The control unit of a small robot needs a front cover. Zero is the middle of the unit's back: x across, y up, z to the front.

1. The case is 166 mm wide and 152 mm high. Its side walls end at z = 30.4 mm. Top and bottom are open above the sockets of the plug-in connectors, whose upper faces are at z = 24.2 mm. The plugs lie outside, from y = ±76.2 mm, and rise to z = 30.6 mm.
2. Four posts with M3 threads end at z = 30.6 mm, at x = ±77.1, y = ±59.5 mm.
3. Two outer covers lie at z = 32 mm, from y = ±64 mm outward. The lid passes under them, so they come off first. Their M6 screws have a cross recess, PH3.
4. Thirty-two lamps show through, in rows at y = ±40 mm, 16 to a row, from x = -76.2 to 76.2 mm on a pitch of 10.16 mm. Their light pipes are 4.2 mm across.
5. It must not drum or bow under a hand, and comes off with one screwdriver.
6. 30 a year, indoors.

Between posts and outer covers there is 1.4 mm. Steel sheet of 1 mm fits and leaves 0.4 mm. Aluminium would need about 1.44 mm for the same stiffness, the cube root of three times as much, and wouldn't pass under the covers. So the lid is DC01.

Its top and bottom edges are bent back into lips 7 mm deep. They stiffen the 166 mm span and close the openings down to z = 24.6 mm, 0.4 mm above the sockets. Over the lips the lid is 151 mm high, so their outer faces at y = ±75.5 mm are 0.7 mm from the plugs. At the case's full 152 mm only 0.2 mm would be left. The coating would take nearly 0.1 mm of that and the bends' tolerance the rest, so a lip could push the plugs out. The two sides stay flat and lie 0.2 mm above the case's walls, so the lid rests on its posts and not on the walls.

The lamp holes are 4.5 mm, which gives the pipes 0.15 mm all round and leaves 5.7 mm of metal between holes. Four 3.4 mm holes take the M3 screws. These have a PH1 recess and the outer covers' screws a PH3, so the one screwdriver must be of the kind with changeable bits; with fixed blades it takes two.

One laser-cut blank and two bends make it, without a tool of its own. The open sides' edges are broken before coating.

The part in build123d (millimetres):

```python
"""Lid."""

from build123d import *

SIDES = (-1, 1)
CLEAR = {3: 3.4, 4: 4.5, 5: 5.5, 6: 6.6, 8: 9}  # ISO 273 medium
CASE_W = 166
CASE_H = 152
LID_H = CASE_H - 1  # over the lips, which so stay 0.7 from the plugs
CASE_T = 1
LID_Z = 30.6
LID_LIP = 7
TERMINAL_PITCH, TERMINALS = 5.08, 16
MODULE_X = TERMINAL_PITCH * TERMINALS / 2
MODULE_SCREW_X = 36.5
MODULE_SCREW_Y = 59.5
LAMP_Y, LAMP_PITCH, LAMPS, LAMP_D = 40, 2 * TERMINAL_PITCH, 8, 4.5


def bent(points, thickness, radius):
    """The section of a bent sheet: points run along one face, and the metal lies to their left."""
    way = [(Vector(b) - Vector(a)).normalized() for a, b in zip(points, points[1:])]
    left = [Vector(-w.Y, w.X) for w in way]
    far = [Vector(points[0]) + left[0] * thickness]
    far += [Vector(p) + (a + b) * (thickness / (1 + a.dot(b))) for p, a, b in zip(points[1:], left, left[1:])]
    far += [Vector(points[-1]) + left[-1] * thickness]
    with BuildSketch() as section:
        Polygon(*points, *[(p.X, p.Y) for p in far[::-1]], align=None)
        for near, other, a, b in zip(points[1:], far[1:], way, way[1:]):
            inner, outer = (other, near) if a.cross(b).Z > 0 else (near, other)
            fillet(section.vertices().sort_by_distance(inner)[0], radius)
            fillet(section.vertices().sort_by_distance(outer)[0], radius + thickness)
    return section.sketch


MODULES = [Rot(0, 0, turn) * Pos(s * MODULE_X, 0) for turn, s in ((0, -1), (0, 1), (180, 1), (180, -1))]  # the places of the four circuit boards behind the lid, which carry the lamps and the posts
LAMPS_X = [(k - (LAMPS - 1) / 2) * LAMP_PITCH for k in range(LAMPS)]
in_slots = lambda points: [tuple((slot * Pos(x, y)).position)[:2] for slot in MODULES for x, y in points]
MODULE_SCREWS = in_slots([(s * MODULE_SCREW_X, MODULE_SCREW_Y) for s in SIDES])
LID_SCREWS = [(x, y) for x, y in MODULE_SCREWS if abs(x) > MODULE_X]

h, top = LID_H / 2, LID_Z + CASE_T
with BuildPart() as lid:
    with BuildSketch(Plane.YZ):
        add(bent([(h, top - LID_LIP), (h, top), (-h, top), (-h, top - LID_LIP)], CASE_T, CASE_T))
    extrude(amount=CASE_W / 2, both=True)
    with Locations(*in_slots([(x, LAMP_Y) for x in LAMPS_X])):
        Hole(LAMP_D / 2)
    with Locations(*LID_SCREWS):
        Hole(CLEAR[3] / 2)

result = lid.part
```
